A robot's two laser scanners look out through a slot round its body. Design the slot's floor and inner wall, which keep dust out of the machinery. 300 a year, no steel mould tools.

Datum: floor and the robot's middle; x across, y along.
- Rests on steel at z = 157, with M4 at (±90, ±335). Two small plates under the scanner openings are screwed to it.
- Scan plane z = 186; a steel plate closes the slot from z = 196.
- Tyres, 150 mm across, at x = ±200 to ±240, y = 0, rise to z = 160.4.
- Inside the inner wall stands a lifting unit, 366 x 490, lowered in from above. Four posts, 14 across, stand there too, at (±172, ±254), and reach up to the steel plate.
- Scanners, 78 mm across, stand at (195, -316) and (-195, 316). Each must come out toward its end of the robot.
- Body outline: 520 x 800, corners 70, ends bowed to a radius of 1500. The outer covers, 3 thick, reach 9 in from it over the floor's edge; their top is at z = 164, and 13 higher over the wheels.

Floor and inner wall can be one vacuum-formed ABS sheet, 3 mm thick, with no joint for dust to pass. A formed sheet cannot follow a sharp bend, so the one at the inner wall's foot has a radius of 3 mm inside and 6 mm outside. The shallow bends of the humps over the wheels have 8 mm and 11 mm, so that the bend at the wall's foot can run over them.

A flat floor at 157 mm would touch the rising tyres, so it humps up by 13 mm over each wheel. The hump's underside is then at 170 mm, and its top at 173 mm is still 13 mm below the scan plane.

The inner wall is a hollow core of 384 x 570 mm at the floor, and leans in 3 degrees to leave the tool. It ends at 194 mm, 2 mm under the steel plate. At its top the opening is still 374 mm wide, so the lifting unit passes. The core's corners have a 50 mm radius: with 20 mm they would stand in the scanners' way.

Each scanner gets an 81 mm wide slot, open to the end. The outer edge lies 8 mm inside the body's outline. Eight screw holes of 6.5 mm take steel sleeves.

Three gaps would let dust through: 2 mm over the core's rim, 1.5 mm round each scanner, and 1 mm between the floor's edge and the covers' rim (0.7 to 1.4 mm at the humps' bends), or 4 mm where only the small plates lie under that rim. Soft self-adhesive foam strip, 10 mm wide, closes them; it comes with this part and is stuck on at assembly. On the core's outer face it is 2 mm thick and stands 3 mm above the rim, so the steel plate presses it down by 1 mm. Round each scanner it is 3 mm thick, with its upper edge level with the floor: levelling can tilt a scanner by 1.5 degrees, which moves it 1 mm at the floor and opens the gap to 2.5 mm on one side. The third strip is 3 mm thick on the floor and 6 mm on the small plates, flush with their outer edge and notched round the two screws close to it. The covers' rim reaches 1 mm further in than that edge, and so presses into the strip's side.

The part in CadQuery (millimetres):

```python
"""Slot liner."""

import math
import cadquery as cq

WIDTH, LENGTH = 520, 800
CORNER_R, END_R = 70, 1500  # the ends are bowed
CORNER_X = WIDTH / 2 - CORNER_R
END_CENTRE = LENGTH / 2 - END_R
CORNER_Y = END_CENTRE + math.sqrt((END_R - CORNER_R) ** 2 - CORNER_X ** 2)
WALL = 3
PANEL_TOP = 164
ARCH_H, ARCH_TOP, ARCH_FOOT = 13, 150, 172  # the rise over each drive wheel, and its half lengths
LINER_Z, LINER_INSET = 157, 8
CORE_W, CORE_L, CORE_R, CORE_TOP, CORE_DRAFT = 384, 570, 50, 194, 3
BEND_R, HUMP_BEND_R = 3, 8  # inside the bends at the core's foot and along the humps; outside they are a wall larger
SCANNER_X = 195
SCANNER_Y = 316
SCANNER_D = 78
SCANNER_WAY, CAP_SCREWS = SCANNER_D + 3, [(SCANNER_X - 48, -360), (SCANNER_X + 48, -328)]  # a scanner slides out of the liner endwise
LIMITER_HOLE = 6.5
LINER_SCREW = (90, 335)


def four(x, y):
    return [(x, y), (-x, y), (-x, -y), (x, -y)]


def turned(spots):
    """The spots, and the same half a turn round the robot's middle."""
    return [*spots, *[(-x, -y) for x, y in spots]]


def plan(plane, inset=0):
    """The body's outline from above: straight sides, round corners and bowed ends."""
    r, side = CORNER_R - inset, WIDTH / 2 - inset
    reach = (END_R - inset) / (END_R - CORNER_R)
    x, y = CORNER_X * reach, END_CENTRE + (CORNER_Y - END_CENTRE) * reach
    outline = plane.moveTo(side, -CORNER_Y)
    for s in (1, -1):
        outline = (
            outline.lineTo(s * side, s * CORNER_Y)
            .radiusArc((s * x, s * y), -r)
            .threePointArc((0, s * (LENGTH / 2 - inset)), (-s * x, s * y))
            .radiusArc((-s * side, s * CORNER_Y), -r)
        )
    return outline.close()


def liner_body(wall):
    top, foot = LINER_Z + WALL - wall, LINER_Z - 10
    spread = (LINER_Z + WALL - foot) * math.tan(math.radians(CORE_DRAFT)) - wall
    # The hump over the drive wheels, sunk below the top of the outer covers.
    shift = (PANEL_TOP - top) * math.tan(math.atan2(ARCH_H, ARCH_FOOT - ARCH_TOP) / 2)
    end = LENGTH / 2 + 20
    body = (
        cq.Workplane("YZ")
        .polyline([
            (-end, foot), (end, foot), (end, top),
            (ARCH_FOOT - shift, top), (ARCH_TOP - shift, top + ARCH_H),
            (shift - ARCH_TOP, top + ARCH_H), (shift - ARCH_FOOT, top),
            (-end, top),
        ])
        .close()
        .extrude(WIDTH / 2 + 20, both=True)
    )
    # the humps' upper bends, then those at their feet
    body = body.edges("|X").edges(">Z").fillet(HUMP_BEND_R + WALL - wall)
    hump_feet = cq.selectors.BoxSelector((-1, -ARCH_FOOT, top - 0.1), (1, ARCH_FOOT, top + 0.1))
    body = body.edges("|X").edges(hump_feet).fillet(HUMP_BEND_R + wall)

    core = (
        cq.Workplane("XY", origin=(0, 0, foot))
        .placeSketch(
            cq.Sketch()
            .rect(CORE_W + 2 * spread, CORE_L + 2 * spread)
            .vertices()
            .fillet(CORE_R + spread)
        )
        .extrude(CORE_TOP + 4 - foot, taper=CORE_DRAFT)
    )
    core_foot = cq.selectors.BoxSelector(
        (-CORE_W / 2 - 1, -CORE_L / 2 - 1, top - 1),
        (CORE_W / 2 + 1, CORE_L / 2 + 1, top + ARCH_H + 1),
    )
    return body.union(core).edges(core_foot).fillet(BEND_R + wall)


def liner_outline():
    height = CORE_TOP - LINER_Z + WALL
    floor = cq.Workplane("XY", origin=(0, 0, LINER_Z - WALL))  # from below the floor, clear of its bends
    scanner_ways = (
        floor.pushPoints(turned([(SCANNER_X, -SCANNER_Y - 50)]))
        .slot2D(100 + SCANNER_WAY, SCANNER_WAY, 90)
        .extrude(height)
    )
    corners = floor.pushPoints(turned([(SCANNER_X + 50, -390)])).rect(100, 100).extrude(height)
    return plan(floor, LINER_INSET).extrude(height).cut(scanner_ways).cut(corners)


# Foam strip, stuck on at assembly, closes the gaps to the steel plate, the scanners and the covers.
screw_holes = (
    cq.Workplane("XY", origin=(0, 0, LINER_Z))
    .pushPoints(four(*LINER_SCREW) + turned(CAP_SCREWS))
    .circle(LIMITER_HOLE / 2)
    .extrude(CORE_TOP - LINER_Z)
)
liner = liner_body(0).cut(liner_body(WALL)).intersect(liner_outline()).cut(screw_holes)

result = liner
```
